Fixed foot of a welding robot, between its pedestal and the gearbox of its turning axis.

- Datum: turning axis, at the pedestal's face; heights upward.
- Pedestal: three M16 threads at 250 mm radius, one in front, two at ±120°. Round the rear two, locating sleeves of 26 mm stand 9 mm proud.
- Gearbox: output face at 145 mm height, 174 mm spigot, twelve M12 threads on a 132 mm circle. In that face, a 6 mm pin hole 66 mm ahead of the axis and an 8 mm oil drain 52 mm to the left of it.
- A cable tube of 60 mm rises through the middle. Cables arrive from a box whose joint face is 284 mm behind the axis.
- A hanging stop pin, 40 mm thick, circles at 175 mm radius, its end 150 mm up. It must be met at the rear with 13.7 kN.
- Loads: 3,800 Nm tilt, 2,400 Nm torque.
- Dust and spatter; 1,500 a year.

A hollow drum on three feet carries the gearbox and leaves room for the cables underneath. Sand casting in ductile iron makes it in one piece with one core, and it is milled from three sides.

The tilt puts at most 3,800 / 0.375 = 10 kN on a single foot bolt, and the feet are 36 mm high under the washers. The drum's wall is 12 mm. Its hub is 34 mm thick, and twelve M12 screws from below hold by friction: 12 × 39 kN × 0.12 × 0.066 m = 3,700 Nm, above the 2,400.

One sleeve enters a round seat. The other enters a slot 28 mm long that points to the first, so an error in their spacing can't jam the foot.

A lug, 20 mm wide and 60 mm long, rises to 168 mm to meet the pin. At its root, 13.7 kN × 48 mm over 4,000 mm³ is 164 MPa. Ribs on the roof stop at 141 mm, below the pin.

The part in build123d (millimetres):

```python
"""Base."""

import math
from functools import cache
from typing import NamedTuple
from build123d import *

STOCK = 3  # on cast faces that are machined
LEAD = 0.5  # lead-in chamfer of seats and shafts
SLIP = 0.04
O_RING_GROOVE = (1.6, 2.7)
CORD_GROOVE = (1.5, 3)  # milled; the cord is squeezed by a quarter
RING_LEAD = (1, 30)
SYNC = 3  # width of the two notches that stand in line at the zero of each axis
PITCH = {3: 0.5, 4: 0.7, 5: 0.8, 6: 1, 8: 1.25, 10: 1.5, 12: 1.75, 16: 2}
CLEARANCE = {3: 3.4, 4: 4.5, 5: 5.5, 6: 6.6, 8: 9, 10: 11, 12: 13.5, 16: 18.5}
COUNTERBORE = {3: 6.5, 4: 8, 5: 10, 6: 11, 8: 15, 10: 18, 12: 20, 16: 34}
PLUGS = {16: (1.5, 21, 24, 10.5), 10: (1, 14, 16, 6.5)}  # oil plugs DIN 908, by thread: pitch, collar, spot face, length in the hole
DRILL_POINT = 140
REACH = 155  # a seat or a flat is clear this far above its level
CENTRE = (0, 0)


def ring(radius, count, first=0, about=CENTRE, step=None):
    """Spots on a circle."""
    angles = [math.radians(first + k * (step or 360 / count)) for k in range(count)]
    return tuple((about[0] + radius * math.cos(a), about[1] + radius * math.sin(a)) for a in angles)


def polar(radius, angle, about=CENTRE):
    return ring(radius, 1, angle, about)[0]


def grid(us, vs):
    return tuple((u, v) for u in us for v in vs)


def sign(side):
    return 1 if side[0] == "+" else -1


def opposite(side):
    return "+-"[side[0] == "+"] + side[1]


def point(axis, spot, level):
    u, v = spot
    return {"X": (level, u, v), "Y": (u, level, v), "Z": (u, v, level)}[axis[-1]]


def plane(axis, level):
    return {"X": Plane.YZ.offset(level), "Y": Plane.XZ.offset(-level), "Z": Plane.XY.offset(level)}[axis[-1]]


def facing(side, spot, level):
    """The place of a part whose own z points to that side."""
    return Plane(point(side, spot, level), x_dir=point(side, (1, 0), 0), z_dir=point(side, CENTRE, sign(side))).location


class Seat(NamedTuple):
    """Round faces, bores and counterbores, cut down to a level. mouth: the level of a fit's lead-in; steep: an O-ring goes in."""
    side: str
    spots: tuple
    d: float
    level: float
    mouth: float = None
    steep: bool = False

    @property
    def lead(self):
        """Width and depth of the lead-in."""
        return (RING_LEAD[0], RING_LEAD[0] / math.tan(math.radians(RING_LEAD[1]))) if self.steep else (LEAD, LEAD)


class Mouth(Seat):
    """Only the lead-in of a bore that is cut from its other end."""


class BackFace(Seat):
    """A round face that looks away from the spindle, cut through the bore in its middle."""


class Flat(NamedTuple):
    """A milled face or opening: u0, u1, v0, v1 with round corners."""
    side: str
    box: tuple
    level: float
    r: float = 12


class Groove(Flat):
    """A groove, as for a sealing cord: box and r are its middle line, level its floor."""


class Slot(NamedTuple):
    """A keyway or notch between two spots, milled from a level with a cutter of its width."""
    side: str
    spots: tuple
    level: float
    d: float
    depth: float


class Holes(NamedTuple):
    """Drilled from a level; with a pitch they are tapped to their depth."""
    side: str
    spots: tuple
    level: float
    d: float
    depth: float
    pitch: float = 0
    reamed: bool = False
    tip: float = DRILL_POINT


class Screws(NamedTuple):
    """A pattern of socket cap screws whose heads bear at a level, and the holes that it needs."""
    side: str
    spots: tuple
    level: float
    d: int
    length: int

    def places(self):
        return [facing(self.side, spot, self.level) for spot in self.spots]

    def tapped(self, face):
        return Holes(self.side, self.spots, face, self.d, self.length - abs(face - self.level) + 2 * PITCH[self.d], PITCH[self.d])

    def clear(self, far):
        return Holes(self.side, self.spots, self.level, CLEARANCE[self.d], abs(far - self.level) + 1)

    def clear_from(self, far):
        return self.clear(far)._replace(side=opposite(self.side), level=far)

    def sunk(self, d=None):
        return Seat(self.side, self.spots, d or COUNTERBORE[self.d], self.level)

    def about(self, centre):
        return self._replace(spots=tuple((u + centre[0], v + centre[1]) for u, v in self.spots))


def oil_port(side, spots, level, wall, d=16):
    pitch, _, face, _ = PLUGS[d]
    return [Seat(side, spots, face, level), Holes(side, spots, level, d, wall + 4, pitch)]


def dowel_holes(side, spots, level, d=6):
    """For half of a 6 x 20, 5 x 16 or 4 x 12 dowel."""
    return Holes(side, spots, level, d, 2 * d - 1, reamed=True)


def oblong(u0, u1, v0, v1, r):
    """An outline is a belt round circles (u, v, r), anticlockwise; a negative radius is a hollow."""
    return tuple(dict.fromkeys(((u0 + r, v0 + r, r), (u1 - r, v0 + r, r), (u1 - r, v1 - r, r), (u0 + r, v1 - r, r))))


def box_about(spot, size):
    return tuple(c + way * s / 2 for c, s in zip(spot, size) for way in (-1, 1))


class Reducer(NamedTuple):
    """Levels run from the output face toward the motor."""
    d: float
    pilot: float
    bore: float
    output: float
    case: float
    flange: tuple
    length: float
    cranks: float
    sun: float
    hollow: float


REDUCER1 = Reducer(248, 199, 178, 174, 5, (17, 37), 66, 60, 42, 86)
REDUCER2 = Reducer(244, 208, 200, 196, 9, (9, 71), 80, 52, 13, 40)
REDUCER3 = Reducer(162, 134, 128, 124, 8, (8, 44), 58, 33, 9, 26)
PILOT_DEPTH = 3
CARRIER_DOWELS = {REDUCER1: polar(66, 0), REDUCER2: polar(87, 45), REDUCER3: polar(53, 220)}  # a diamond pin at each clocks a link on its reducer's pilot
DRUM_R, DRUM_SHOULDER, DRUM_TOP, BASE_WALL = 208, 98, 127, 12  # wall
UNDERSIDE = 8
FOOT_REACH, FOOT_WIDTH, FOOT_HEIGHT = 272, 100, 36
FOOT_BOLTS = Screws("+Z", ring(250, 3), FOOT_HEIGHT + 3, 16, 65)
GUIDE_SLEEVE, SLEEVE_SUNK = (17, 26, 16), 7  # DIN 179, pressed into the pedestal round the two rear bolts; their outside locates the base
SLEEVE_FLOAT = 1  # the second sleeve's seat in the base is a slot toward the first, this much longer each way
RIB_ANGLES = (-132, -96, -72, -48, -24, 24, 48, 72, 96, 132)
RIB_TOP = 141
TAIL_FACE, TAIL_HALF, TAIL_TOP = -284, 150, 188
BASE_HUB = (111, 145)
BASE_PLUG, PLUG_BOSS = (polar(184, 104), 132), 96  # a hose leads the oil of axis 1 to this plug's boss, which stands clear of the rib's thread
DRAIN_AT, DRAIN_D = polar(52, 90), 8  # through the reducer's carrier and the base's hub
STOP_LUG = (-210, -150, 10, 168)  # from, to, half width, top
EARTH_SCREW = Screws("-X", ((112, 128),), TAIL_FACE - 1, 6, 12)
GUARD_TUBE = (52, 60, 306)  # bore, outside, top
CARRIER1_SCREWS = Screws("-Z", ring(66, 12, 15), BASE_HUB[0], 12, 50)
GUARD_SCREWS = Screws("-Z", ring(36, 4, 45), BASE_HUB[0] - 6, 5, 16)
FLOOR_SCREWS = Screws("-Z", ring(DRUM_R - 6, 6, 30), UNDERSIDE - 2, 4, 10)
BOX_GROOVE = Groove("-X", (-139, 139, 23, 173), TAIL_FACE + CORD_GROOVE[0], 11)
BOX_SCREWS = Screws("-X", grid((-131, 131), (31, 165)), TAIL_FACE - 68, 6, 80)
LID_SCREWS = Screws("+Z", grid((-260,), (-95, 20)), TAIL_TOP + 3, 8, 16)
POST_SCREWS = Screws("+Z", grid((-268, -232), (105,)), TAIL_TOP + 4, 8, 16)


def tangents(circles):
    """The straight runs of a belt round circles."""
    runs = []
    for (u0, v0, r0), (u1, v1, r1) in zip(circles, circles[1:] + circles[:1]):
        normal = math.atan2(v1 - v0, u1 - u0) - math.acos((r0 - r1) / math.hypot(u1 - u0, v1 - v0))
        runs.append(((u0 + r0 * math.cos(normal), v0 + r0 * math.sin(normal)), (u1 + r1 * math.cos(normal), v1 + r1 * math.sin(normal)), normal))
    return runs


def belt(axis, level, circles, inset=0):
    circles = [(u, v, r - inset) for u, v, r in circles]
    with BuildSketch(plane(axis, level)) as outline:
        if len(circles) == 1:
            with Locations(circles[0][:2]):
                Circle(circles[0][2])
        else:
            runs = tangents(circles)
            with BuildLine():
                for (u, v, r), before, after in zip(circles, runs[-1:] + runs, runs):
                    sweep = (after[2] - before[2]) % math.tau - (math.tau if r < 0 else 0)
                    ThreePointArc(before[1], polar(r, math.degrees(before[2] + sweep / 2), (u, v)), after[0])
                    Line(after[0], after[1])
            make_face()
    return outline.sketch


def drafted(axis, circles, *levels, ends=(0, 0)):
    """A solid through (level, inset) or (level, inset, other outline), with its lower and upper rim rounded."""
    with BuildPart() as body:
        loft([belt(axis, level[0], level[2] if len(level) > 2 else circles, level[1]) for level in levels], ruled=True)
        for end, radius in zip((0, -1), ends):
            if radius:
                fillet(body.faces().sort_by(getattr(Axis, axis))[end].edges(), radius)
    return body.part


def boss(axis, spot, d, root, top, edge=2):
    """A round pad with 2 degrees of draft."""
    levels = sorted([(root, -0.035 * abs(top - root)), (top, 0)])
    return drafted(axis, ((*spot, d / 2),), *levels, ends=(0, edge) if top > root else (edge, 0))


def pad(axis, circles, root, top, edge=2):
    levels = sorted([(root, -0.026 * abs(top - root)), (top, 0)])
    return drafted(axis, circles, *levels, ends=(0, edge) if top > root else (edge, 0))


def blend(link, solid, radius):
    """Adds a solid to the link that is being built, with a fillet where the two meet."""
    add(solid)
    fillet(link.edges(Select.NEW), radius)


def polygon(on, corners):
    """A sketch through (u, v) or (u, v, corner radius)."""
    with BuildSketch(on) as outline:
        with BuildLine():
            Polyline(*[c[:2] for c in corners], close=True)
        make_face()
        for c in corners:
            if len(c) > 2:
                fillet(outline.vertices().sort_by_distance((*c[:2], 0))[0], c[2])
    return outline.sketch


def turned(axis, profile, spot=CENTRE, mode=Mode.ADD):
    """Revolves (radius, level) about an axis through a spot."""
    along, across = Vector(point(axis, CENTRE, 1)), Vector(point(axis, (1, 0), 0))
    on = Plane(point(axis, spot, 0), x_dir=across, z_dir=across.cross(along))
    revolve(polygon(on, profile), Axis(on.origin, along), mode=mode)


def sleeve(inner, outer, start, end):
    return ((inner / 2, start), (outer / 2, start), (outer / 2, end), (inner / 2, end))


def rod(axis, spots, d, start, end, mode=Mode.ADD):
    with Locations(*[facing("+" + axis, spot, (start + end) / 2) for spot in spots]):
        Cylinder(d / 2, abs(end - start), mode=mode)


def prism(axis, circles, start, end, mode=Mode.ADD):
    extrude(belt(axis, start, circles), abs(end - start), dir=point(axis, CENTRE, end - start), mode=mode)


def bored_profile(feature):
    """What a feature takes away round each of its spots: (radius, height above its level)."""
    r = feature.d / 2
    if isinstance(feature, Seat):
        if feature.mouth is None:
            return sleeve(0, feature.d, 0, REACH)
        mouth = abs(feature.mouth - feature.level)
        if isinstance(feature, Mouth):
            return ((0, 0), (r + feature.lead[0] * (1 - mouth / feature.lead[1]), 0), (r + feature.lead[0], mouth), (0, mouth))
        return ((0, 0), (r, 0), (r, mouth - feature.lead[1]), (r + feature.lead[0], mouth), (0, mouth))
    core = r - feature.pitch / 2
    depth = feature.depth + 2 * feature.pitch
    thread = ((core, -feature.depth), (r, -feature.depth)) if feature.pitch else ()
    return ((0, -depth - core / math.tan(math.radians(feature.tip / 2))), (core, -depth), *thread, (r, 1), (0, 1))


def cutters(feature):
    """The solids that a feature takes away."""
    if isinstance(feature, BackFace):
        return cutters(Seat(opposite(feature.side), *feature[1:]))
    with BuildPart() as cutter:
        if isinstance(feature, Groove):
            for inset, mode in ((-CORD_GROOVE[1] / 2, Mode.ADD), (CORD_GROOVE[1] / 2, Mode.SUBTRACT)):
                extrude(belt(feature.side, feature.level, oblong(*feature.box, feature.r), inset), CORD_GROOVE[0] + 1, dir=point(feature.side, CENTRE, sign(feature.side)), mode=mode)
        elif isinstance(feature, Flat):
            prism(feature.side, oblong(*feature.box, feature.r), feature.level, feature.level + sign(feature.side) * REACH)
        elif isinstance(feature, Slot):
            prism(feature.side, [(*spot, feature.d / 2) for spot in feature.spots], feature.level - sign(feature.side) * feature.depth, feature.level + sign(feature.side) * STOCK)
        else:
            turned("Z", bored_profile(feature))
    return [cutter.part] if isinstance(feature, (Flat, Slot)) else [facing(feature.side, spot, feature.level) * cutter.part for spot in feature.spots]


def machine(features):
    """Takes milled faces, seats and holes out of the piece that is being built: first the faces, then the holes."""
    for kinds in ((Flat, Seat), (Holes, Slot)):
        if tools := [tool for feature in features if isinstance(feature, kinds) for tool in cutters(feature)]:
            add(tools, mode=Mode.SUBTRACT)


@cache
def base_blank():
    parting = UNDERSIDE - STOCK
    with BuildPart() as foot:
        half = FOOT_WIDTH / 2
        add(drafted("Z", oblong(150, FOOT_REACH, -half - 3, half + 3, 10), (parting, 0), (DRUM_TOP - 1, 3)))
        extrude(polygon(Plane.XZ, ((FOOT_REACH - 12, FOOT_HEIGHT + 2), (300, FOOT_HEIGHT + 2), (300, 140), (DRUM_R - 44, 140))), 60, both=True, mode=Mode.SUBTRACT)
        add(drafted("Z", oblong(120, 300, 17 - half, half - 17, 10), (FOOT_HEIGHT + 2, 0), (140, -2.5)), mode=Mode.SUBTRACT)
        cheeks = foot.faces().filter_by(lambda face: min(face.normal_at().X, face.normal_at().Z) > 0.5)
        fillet(cheeks.edges().filter_by(lambda edge: edge.length > 60), 4)
        add(drafted("Z", oblong(DRUM_R + 8, FOOT_REACH - 2, 3 - half, half - 3, 8), (-STOCK, 1), (parting, 0)))
    with BuildPart() as tail:
        add(drafted("Z", oblong(TAIL_FACE - STOCK - 3, -100, -TAIL_HALF - 2, TAIL_HALF + 2, 8), (parting, 0), (TAIL_TOP + STOCK, 3)))
        slope = ((-128, 104), (-158, 108, 10), (-200, TAIL_TOP + 8), (-90, TAIL_TOP + 8), (-90, 104))
        extrude(polygon(Plane.XZ, slope), 170, both=True, mode=Mode.SUBTRACT)
        turned("Z", ((0, 120), (204, 120), (207, 200), (0, 200)), mode=Mode.SUBTRACT)  # the stop pin's way
        fillet(tail.edges().filter_by(lambda edge: abs(edge.center().Y) > 145 and edge.center().Z > 100 and abs((edge % 0.5).X) > 0.3 and edge.center().X > -280), 6)
    with BuildPart() as blank:
        turned("Z", ((0, parting), (DRUM_R + 1, parting), (DRUM_R - 1, DRUM_SHOULDER, 12), (DRUM_R - 20, DRUM_TOP, 6), (99, DRUM_TOP, 5),
                     (96, BASE_HUB[1] + PILOT_DEPTH + STOCK), (0, BASE_HUB[1] + PILOT_DEPTH + STOCK)))
        blend(blank, [Rot(0, 0, a) * foot.part for a in (0, 120, 240)], 10)
        add(tail.part)
        for side in (1, -1):  # the ears beside the rear feet
            add(Rot(0, 0, 120 * side) * pad("Z", ((228, 44 * side, 6), (258, 44 * side, 6), (254, 76 * side, 6))[::side], parting, FOOT_HEIGHT - 2))
        add(pad("Z", oblong(*STOP_LUG[:2], -STOP_LUG[2], STOP_LUG[2], 4), 110, STOP_LUG[3], 2))
        blend(blank, [Rot(0, 0, a) * pad("Z", oblong(90, DRUM_R - 21, -10, 10, 3), DRUM_TOP - 6, RIB_TOP, 2) for a in RIB_ANGLES], 5)
        blend(blank, boss("Z", BASE_PLUG[0], 27, 100, BASE_PLUG[1] + 2), 3)
    return blank.part


@cache
def base_room():
    inner, roof = DRUM_R - BASE_WALL, DRUM_TOP - 14
    with BuildPart() as room:
        turned("Z", ((0, -30), (inner - 1, -30), (inner, UNDERSIDE - STOCK), (inner - 1, DRUM_SHOULDER - 4, 8), (inner - 14, roof, 8), (96, roof, 4),
                     (90, BASE_HUB[0] - STOCK), (26, BASE_HUB[0] - STOCK), (25, 175), (0, 175)))
        prism("X", oblong(-120, 120, 30, 96, 16), -140, -220)
        prism("X", oblong(-122, 122, 28, TAIL_TOP - 24, 22), -216, TAIL_FACE - 40)
        prism("Y", ((-222, 46, 12), (-170, 46, 12), (-170, 84, 12), (-222, 90, 12)), -112, 112)
        rod("X", EARTH_SCREW.spots, 24, TAIL_FACE - 6, TAIL_FACE + 24, Mode.SUBTRACT)
        rod("Z", BASE_PLUG[:1], 26, PLUG_BOSS - 2, DRUM_TOP, Mode.SUBTRACT)
    return (room.part,)


RIB_HOLES = Holes("+Z", tuple(polar(170, a) for a in RIB_ANGLES), RIB_TOP, 8, 31, PITCH[8])  # for stops that narrow the range of axis 1; set screws close them
BASE_CUTS = [
    Slot("-Z", grid((FOOT_REACH + 6, FOOT_REACH - 1), (0,)), 0, 16, 12), *[Slot("-Z", grid((226,), (60 * side, 52 * side)), 0, 16, 12) for side in (1, -1)],  # pry notches
    *[cut for spots in (FOOT_BOLTS.spots[:1], FOOT_BOLTS.spots[1:]) for cut in (Seat("-Z", spots, 120, 0), Holes("-Z", spots, 0, CLEARANCE[16], FOOT_HEIGHT + 3))],
    Seat("-Z", FOOT_BOLTS.spots[1:2], GUIDE_SLEEVE[1] + SLIP, GUIDE_SLEEVE[2] - SLEEVE_SUNK + 1, 0),
    Flat("-Z", box_about(FOOT_BOLTS.spots[2], (GUIDE_SLEEVE[1] + SLIP, GUIDE_SLEEVE[1] + 2 * SLEEVE_FLOAT)), GUIDE_SLEEVE[2] - SLEEVE_SUNK + 1, GUIDE_SLEEVE[1] / 2),
    Seat("-Z", (CENTRE,), 2 * DRUM_R + 6, UNDERSIDE), FLOOR_SCREWS.tapped(UNDERSIDE),
    Seat("-Z", (CENTRE,), 160, BASE_HUB[0]), GUARD_SCREWS.tapped(BASE_HUB[0]), CARRIER1_SCREWS.clear(BASE_HUB[1] + 7),
    Seat("-Z", BASE_PLUG[:1], 17, PLUG_BOSS), *[Holes("-Z", (spot,), level, 10, 9, PLUGS[10][0]) for spot, level in ((DRAIN_AT, BASE_HUB[0]), (BASE_PLUG[0], PLUG_BOSS))],
    Seat("+Z", (CENTRE,), 200, BASE_HUB[1] + PILOT_DEPTH), Seat("+Z", (CENTRE,), REDUCER1.output, BASE_HUB[1], BASE_HUB[1] + PILOT_DEPTH),
    Seat("+Z", (CENTRE,), GUARD_TUBE[1], BASE_HUB[0] - 1, BASE_HUB[1]), Flat("+Z", (-310, -180, -170, 170), TAIL_TOP),
    Seat("+Z", FOOT_BOLTS.spots, 36, FOOT_HEIGHT), dowel_holes("+Z", (CARRIER_DOWELS[REDUCER1],), BASE_HUB[1]), Slot("+Z", grid((STOP_LUG[1] + 3, STOP_LUG[1] - 10), (0,)), STOP_LUG[3], SYNC, 3),
    Seat("+Z", (DRAIN_AT,), 14, BASE_HUB[1] - O_RING_GROOVE[0]), Holes("+Z", (DRAIN_AT,), BASE_HUB[1], DRAIN_D, 26), Holes("+Z", BASE_PLUG[:1], BASE_PLUG[1], DRAIN_D, 28),
    LID_SCREWS.tapped(TAIL_TOP), POST_SCREWS.tapped(TAIL_TOP), *oil_port("+Z", BASE_PLUG[:1], BASE_PLUG[1], 10),
    Flat("-X", (-170, 170, -20, 210), TAIL_FACE), BOX_GROOVE, BOX_SCREWS.tapped(TAIL_FACE), EARTH_SCREW.tapped(TAIL_FACE)]
blank = base_blank()
room = base_room()
cuts = BASE_CUTS + [RIB_HOLES]

with BuildPart() as piece:
    add(blank)
    for core in room:
        add(core, mode=Mode.SUBTRACT)
    machine(cuts)

result = piece.part
```
